- Closes the idle end of a twin-cylinder air actuator and joins three openings to one suction port, so that wear particles are drawn off.
- Datum: the actuator's end face, midway between the cylinder axes.
- End face: 74 mm wide, from 14.5 mm below the datum to 13.5 mm above. It has two 16 mm bores at y ±15.75, a 6 mm duct from the gear chamber 3.5 mm above the middle, and M4 threads at y ±31.5.
- Gasket: 1 mm rubber, a band 2.75 mm wide round both bores, 21.5 mm high outside. Squeeze it by about 20%.
- Suction fitting on the middle: M5, with a 4 mm stud.
- Load: at most 0.06 MPa below room pressure, which presses the cap on with 0.06 x 705 = 42 N.
- Room: a circuit board slides past, 9.6 mm from the end face, level with the M4 screws.
- Clean dry air; 40 a year.

Suction presses this cap on with 42 N at most, but the gasket pushes it off harder: its 335 mm2, squeezed by 20%, press back with roughly 1 to 2 MPa, or 335 to 670 N. One M4 screw clamps with about 2000 N, so two screws are enough and the work lies in the passages. It is a block of 6061-T6, 74 x 25 x 7 mm, milled and anodised black.

A slot-shaped pocket, 14 mm wide and 2.5 mm deep, runs from one cylinder to the other. It also takes in the 6 mm duct above the middle, so one port serves all three openings. Round it lies a recess 0.8 mm deep for the 1 mm gasket. The cap's face closes on the actuator and sets the squeeze at 0.2 mm, or 20%, however hard the screws are turned.

Behind the pocket 4.5 mm of metal is left, enough for the fitting's 4 mm stud.

The screw heads are sunk 4 mm. Standing on top of a 7 mm cap they would reach 11 mm, and the board passes at 9.6 mm. Sunk, everything beside the fitting ends at 7 mm.

Recess, pocket and holes are cut in one set-up from the seat side. The counterbores for the screw heads open on the outer face and are cut in a second.

CAD program (build123d, mm):

```python
"""Vacuum cap. It seats on x = 0. Its plenum joins the cylinders' idle ends and the gear chamber to the suction port."""

from build123d import *

CLEAR = {2: 2.4, 2.5: 2.7, 3: 3.4, 4: 4.5, 6: 6.6}
BORE_PITCH = 31.5
BODY_W = 74
CAP_SCREW_Y = 31.5
CAP_SINK_D = 8
CAP_SINK = 4
VAC_CAP_T, VAC_CAP_H, PLENUM_W, PLENUM_DEEP = 7, 25, 14, 2.5
GASKET_SEAT = 0.8
CAP_RECESS_W = 22
FITTING_D = 5
WAYS = {"+x": (1, 0, 0), "-x": (-1, 0, 0), "+y": (0, 1, 0), "-y": (0, -1, 0), "+z": (0, 0, 1), "-z": (0, 0, -1)}


def facing(way, x, y, z):
    """A place whose own z points that way; on an upright face its own y points up."""
    across = {"+x": "+y", "-x": "-y", "+y": "-x"}.get(way, "+x")
    return Plane((x, y, z), WAYS[across], WAYS[way]).location


VAC_CAP_SCREWS = (-CAP_SCREW_Y, CAP_SCREW_Y)

with BuildPart() as cap:
    Box(VAC_CAP_T, BODY_W, VAC_CAP_H, align=(Align.MAX, Align.CENTER, Align.CENTER))
    for width, depth in ((CAP_RECESS_W, GASKET_SEAT), (PLENUM_W, PLENUM_DEEP)):
        with BuildSketch(Plane.YZ):
            SlotCenterToCenter(BORE_PITCH, width)
        extrude(amount=-depth, mode=Mode.SUBTRACT)
    with Locations(*[facing("-x", -VAC_CAP_T, y, 0) for y in VAC_CAP_SCREWS]):
        CounterBoreHole(CLEAR[4] / 2, CAP_SINK_D / 2, CAP_SINK)
    with Locations(facing("-x", 0, 0, 0)):
        Hole(FITTING_D / 2)

result = cap.part
```
